An electric ram lifts a mower's deck by pushing on a lever, but it lies to one side of that lever. This part joins the two.

Datum: the lever's outer face.

- The lever is 8 mm thick and 25 mm wide, with a 10.2 mm hole.
- The ram's eye has a 10.1 mm hole, is 20 mm wide, and is centred 36 mm out from the datum.
- The ram pushes with up to 1,500 N across the hole's axis when the deck is stuck. Normal lifting takes about 700 N.
- The eye turns on the part through some tens of degrees, slowly, a few times an hour.
- The ram must come off without disturbing the joint at the lever.
- Rain and wet grass reach it. We need 600 a year.

I turn it in one piece from 19 mm hexagon bar of C45: stud, spacer and journal. The hexagon gives a spanner hold, and fits on the 25 mm lever. Bare C45 would rust in the wet grass, so the finished part is zinc plated.

The hexagon is 25.6 mm long. The plain journal beyond it is 9.97 mm across and 20.8 long, so the eye has 0.8 mm of end play. At its root the push gives 1,500 x 10.4 = 15.6 N m, or 160 MPa. An M6 thread in its end takes the bolt that keeps the eye on. It is 15 mm deep, and stops short of that root.

An M10 stud, 22 mm long, passes through the lever to a nut. The joint sees 1,500 x 36 = 54 N m, which the stud could not bear in bending. The clamped hexagon face must carry it. To stay closed at full push it needs about 19 kN of preload, some 330 MPa in the thread, so the tightening torque has to be tested.

The part in CadQuery (millimetres):

```python
"""Ram spacer. One piece of hexagon bar: a stud through the lever, whose face is z = 0, and a plain journal for the ram's eye."""

import math

import cadquery as cq

BAR = 8
LEAD = 0.5  # lead-in chamfers
LEVER_Y = 250
ACTUATOR_Y = 290
RAM_D = 20
JOURNAL_D, JOURNAL_L, JOURNAL_TAP, RAM_SPACER_AF = 9.97, RAM_D + 0.8, 15, 19
RAM_SPACER_L = ACTUATOR_Y - JOURNAL_L / 2 - LEVER_Y - BAR / 2
RAM_STUD_D = 10
RAM_STUD_L = 22

pin = (
    cq.Workplane("XY")
    .polygon(6, RAM_SPACER_AF / math.cos(math.pi / 6))
    .extrude(RAM_SPACER_L)
    .faces(">Z")
    .workplane()
    .circle(JOURNAL_D / 2)
    .extrude(JOURNAL_L)
    .faces("<Z")
    .workplane()
    .circle(RAM_STUD_D / 2)
    .extrude(RAM_STUD_L)
)
pin = pin.faces(">Z").edges().chamfer(LEAD)
pin = pin.faces("<Z").edges().chamfer(2 * LEAD)
pin = pin.faces(">Z").workplane().hole(6, JOURNAL_TAP)  # M6 for the ram bolt, whose flange keeps the eye on

result = pin
```
